- The lower arm of a robot carries its cables down its left cheek, seen from behind. This part covers that cheek.
- Datum: the shoulder axis; x forward, z up to the elbow axis at 310.
- The cheek's milled rim has a radius of 64 mm round the shoulder and 57 mm round the elbow. Its back is nearly straight, about 62 mm behind the datum. Its front is waisted to x = 42, with 100 mm hollows.
- M5 threads, 8.5 mm deep: (0, −58), (50, 30), (36, 133), (36, 232), (51, 310), (0, 361), (−51, 310), (−56, 232), (−57, 122), (−57, 30).
- Cables near x = 0 bulge up to 12.5 mm beyond the rim and move as the joints turn.
- Stay within 30 mm of the rim.
- The arm swings at 350°/s and gets knocked in transport; a hand may press with 200 N.
- 1,500 a year.

The cables need 12.5 mm of depth along the middle. The cover is therefore a lid 18 mm high with a 3 mm skin, which leaves 15 mm inside. Toward the edge, where there are no cables, its face slopes down in a broad bevel.

It has to survive knocks, and its waisted outline with a bevel all round is no job for bent sheet. A356 cast in a steel die gives it in one piece, at a volume that pays for the die. It is then heat treated, milled flat on the rim and painted. A hand's 200 N on a face about 100 mm wide makes some 33 MPa in the skin.

The ten screws sit close to the edge, where the lid is already high. Each has a round-ended bay, 11 mm wide, that runs out through the side. The driver goes in straight, the die opens without slides, and the screw clamps a seat only 3 mm thick, so a 10 mm screw has 7 mm of thread.

CAD program (CadQuery, mm):

```python
"""Far arm cover, for the cheek on the arm's left.

x is forward from the shoulder axis, as in the brief, but y points down: the elbow axis is at y = -310.
The cheek's rim is at z = 0, and z points out of the cheek.
"""

from math import acos, atan2, cos, degrees, hypot, radians, sin
import cadquery as cq

ARM_LENGTH = 310
STOCK = 2  # on cast faces that are machined
CLEAR = {2.5: 2.9, 3: 3.4, 4: 4.5, 5: 5.5, 6: 6.6}
ARM_OUTLINE = [(0, 0, 64), (142, 84, -100), (142, 241, -100), (0, ARM_LENGTH, 57), (238, 255, 300)]
ARM_COVER_H, ARM_COVER_BEVEL, ARM_COVER_WALL, ARM_COVER_SEAT = 18, 20, 3, 3
ARM_SCREWS = [(0, -58), (50, 30), (36, 133), (36, 232), (51, 310), (0, 361), (-51, 310), (-56, 232), (-57, 122), (-57, 30)]
ARM_COVER_GATE = (36.5, 160)  # pad inside the rim


def polar(radius, angle, centre=(0, 0)):
    return centre[0] + radius * cos(radians(angle)), centre[1] + radius * sin(radians(angle))


def handed(items):
    """Points or circles (x, y), as they lie on the far flank."""
    return [(x, -y, *rest) for x, y, *rest in reversed(items)]


def tangents(circles):
    """Each circle with the next one, and the angles of the normals where the outline enters and leaves it."""
    pairs = list(zip(circles, circles[1:] + circles[:1]))
    normals = [degrees(atan2(b[1] - a[1], b[0] - a[0]) - acos((a[2] - b[2]) / hypot(b[0] - a[0], b[1] - a[1]))) for a, b in pairs]
    return [(a, b, normals[k - 1], normals[k]) for k, (a, b) in enumerate(pairs)]


def outline(circles, inset=0, height=0):
    """The wire of arcs and tangents that runs anticlockwise round the circles."""
    pieces = tangents([(x, y, r - inset) for x, y, r in circles])
    first, _, enter, _ = pieces[0]
    path = cq.Workplane("XY", origin=(0, 0, height)).moveTo(*polar(first[2], enter, first))
    for a, b, enter, leave in pieces:
        turn = (leave - enter) % 360 - (360 if a[2] < 0 else 0)
        path = path.threePointArc(polar(a[2], enter + turn / 2, a), polar(a[2], leave, a))
        path = path.lineTo(*polar(b[2], leave, b))
    return path.close().val()


def stepped(circles, levels):
    """An outline lofted through (height, inset) levels."""
    return cq.Solid.makeLoft([outline(circles, inset, height) for height, inset in levels], True)


def outward(circles, x, y):
    """The angle from a point to the nearest edge of the outline."""
    found = []
    for a, b, enter, leave in tangents(circles):
        way = 1 if a[2] > 0 else -1
        angle = degrees(atan2(way * (y - a[1]), way * (x - a[0])))
        if way * (angle - enter) % 360 <= way * (leave - enter) % 360:
            found.append((abs(hypot(x - a[0], y - a[1]) - abs(a[2])), angle))
        start, end = polar(a[2], leave, a), polar(b[2], leave, b)
        dx, dy = x - start[0], y - start[1]
        c, s = cos(radians(leave)), sin(radians(leave))
        if 0 <= dy * c - dx * s <= hypot(end[0] - start[0], end[1] - start[1]):
            found.append((abs(dx * c + dy * s), leave))
    return min(found)[1]


def bays(shape, screws, radius, levels):
    """A round-ended strip from each screw out through the nearest edge of the outline."""
    strips = []
    for x, y in screws:
        end = polar(2.5 * radius, outward(shape, x, y), (x, y))
        strips.append(stepped([(x, y, radius), (*end, radius)], levels))
    return cq.Compound.makeCompound(strips)


shape, screws, high, wall = handed(ARM_OUTLINE), handed(ARM_SCREWS), ARM_COVER_H, ARM_COVER_WALL

room = (
    cq.Workplane(obj=stepped(shape, [(-STOCK, wall), (high - 12, wall + 0.6), (high - 9.5, wall + 2.5), (high - wall, ARM_COVER_BEVEL + 1)]))
    .cut(bays(shape, screws, 8.5, [(-STOCK, 0), (high, -0.8)]))
    .cut(bays(shape, handed([ARM_COVER_GATE]), 5.5, [(-STOCK, 0), (high, -0.8)]))
)

# A bevelled lid that stands on z = 0
body = (
    cq.Workplane(obj=stepped(shape, [(-STOCK, 0), (high - 11, 0.5), (high - 8.5, 1.4), (high - 6.5, 3.8), (high - 0.6, ARM_COVER_BEVEL - 2), (high, ARM_COVER_BEVEL + 1)]))
    .cut(bays(shape, screws, 5.5, [(ARM_COVER_SEAT + 1, 0), (high, -0.7)]))
    .cut(room)
)

# The rim, milled flat all over its outline
facing = cq.Workplane("XY").newObject([outline(shape, -4)]).toPending().extrude(-(STOCK + 1))

# Screw holes and their flat seats
holes = cq.Workplane("XY").pushPoints(screws).circle(CLEAR[5] / 2).extrude(ARM_COVER_SEAT + 1.5)
seats = cq.Workplane("XY").workplane(offset=ARM_COVER_SEAT + 1).pushPoints(screws).circle(10.5 / 2).extrude(-1)

result = body.cut(facing, clean=False).cut(holes, clean=False).cut(seats, clean=False)
```
